The front of a body jet is the part that guests see. It covers a soft nozzle mat and clamps it to the jet's brass cup for good.

Distances are measured back from the cup's front rim:
- Cup: 56.8 mm across, straight for 3.15 mm, then bevelled inward by 1 mm over 1 mm. Its water chamber is 50 mm across.
- Mat on the rim: 1.5 mm thick, 54.4 mm across. It seals when squeezed by 10 to 25%.
- Mat's teats: 3.6 mm thick and 1.8 mm long, 6 on a 10 mm radius and 12 on a 22 mm radius, each ring evenly spaced and starting on the same radial line. They must stand at least 1 mm proud.
- Pressure behind the mat: 1 bar with the nozzles running.
- No visible fixings, no sharp edges, no rust in soapy water.
- 15,000 a year.

A shallow cup of 0.6 mm stainless steel 304 does this without screws. It is blanked, drawn, pierced, rounded along its cut edge and polished. After fitting, its edge is rolled in behind the cup's bevel, which clamps the mat for good.

The depth sets the seal: the face's inside stands 1.25 mm in front of the rim, so the mat is squeezed by 17%. Thin sheet also lets the teats stand 1.2 mm proud. Their holes are 3.8 mm, 0.2 mm larger than the teats.

At 1 bar the water pushes with 0.1 × 1,963 mm² = 196 N, about 1.1 N per millimetre of rolled edge. Taken as a plate held at its skirt, 28.5 mm from the middle, the sheet sees 0.75 × 0.1 × 28.5² / 0.6² = 169 MPa before allowing for the holes, so a pressure test must confirm it.

The front corner has a 1.2 mm inside radius, two sheet thicknesses, so that the sheet draws without tearing.

The skirt is 57 mm inside and 58.2 mm outside. At 56.8 mm inside, the same as the cup, it would have no play to push it on. It turns in 0.1 mm in front of the cup's bevel, so that the rolled edge lies flat on the bevel in spite of the play. The sheet's cut edge ends just behind the rim that fingers grip to aim the jet. Square corners would be sharp there, so they are rounded by 0.2 mm before rolling.

CAD program (FreeCAD, mm):

```python
"""Jet face, drawn with its edge already rolled in. Z points out of the front, and z = 0 lies 11.15 mm behind the cup's front rim."""

import FreeCAD as App
import Part
from FreeCAD import Vector
from math import cos, radians, sin

TEAT_D = 3.6
JET_D, JET_RIM, JET_FACE, JET_RINGS = 58.2, 6, 13, [(10, 6), (22, 12)]
JET_SHEET, EDGE_R = 0.6, 0.2  # EDGE_R rounds the corners of the sheet's cut edge


def polar(r, angle):
    return r * cos(radians(angle)), r * sin(radians(angle))


def turned(*corners):
    """A round feature through corners (diameter, z)."""
    points = [Vector(d / 2, 0, z) for d, z in corners]
    profile = Part.Face(Part.makePolygon(points + points[:1]))
    return profile.revolve(Vector(0, 0, 0), Vector(0, 0, 1), 360)


def rounded(shape, radius, *corners):
    """The shape with its circular edges at corners (diameter, z) filleted."""
    edges = [
        e
        for e in shape.Edges
        if isinstance(e.Curve, Part.Circle)
        and any(abs(2 * e.Curve.Radius - d) < 1e-5 and abs(e.Curve.Center.z - z) < 1e-5 for d, z in corners)
    ]
    return shape.makeFillet(radius, edges)


def ring_spots(rings, start=0):
    return [polar(r, start + 360 * k / count) for r, count in rings for k in range(count)]


# JET_BORE: the skirt's inside, 0.2 mm wider than the cup
JET_NOZZLES, JET_MAT_Z, JET_BORE = ring_spots(JET_RINGS), JET_FACE - JET_SHEET, JET_D - 2 * JET_SHEET

edge = JET_FACE - JET_RIM + 1.1  # 0.1 mm in front of the cup's bevel, so that the rolled edge lies on it
tip = [(JET_D - 2, edge - 1.2), (JET_BORE - 1.6, edge - 0.8)]

face = turned((0, JET_FACE), (JET_D, JET_FACE), (JET_D, edge - 0.2), *tip, (JET_BORE, edge), (JET_BORE, JET_MAT_Z), (0, JET_MAT_Z))
face = rounded(face, 3 * JET_SHEET, (JET_D, JET_FACE))
face = rounded(face, 2 * JET_SHEET, (JET_BORE, JET_MAT_Z))
face = rounded(face, EDGE_R, *tip)

holes = [
    Part.makeCylinder((TEAT_D + 0.2) / 2, JET_SHEET + 2, Vector(x, y, JET_MAT_Z - 1))
    for x, y in JET_NOZZLES
]

result = face.cut(holes)
Part.show(result)
```
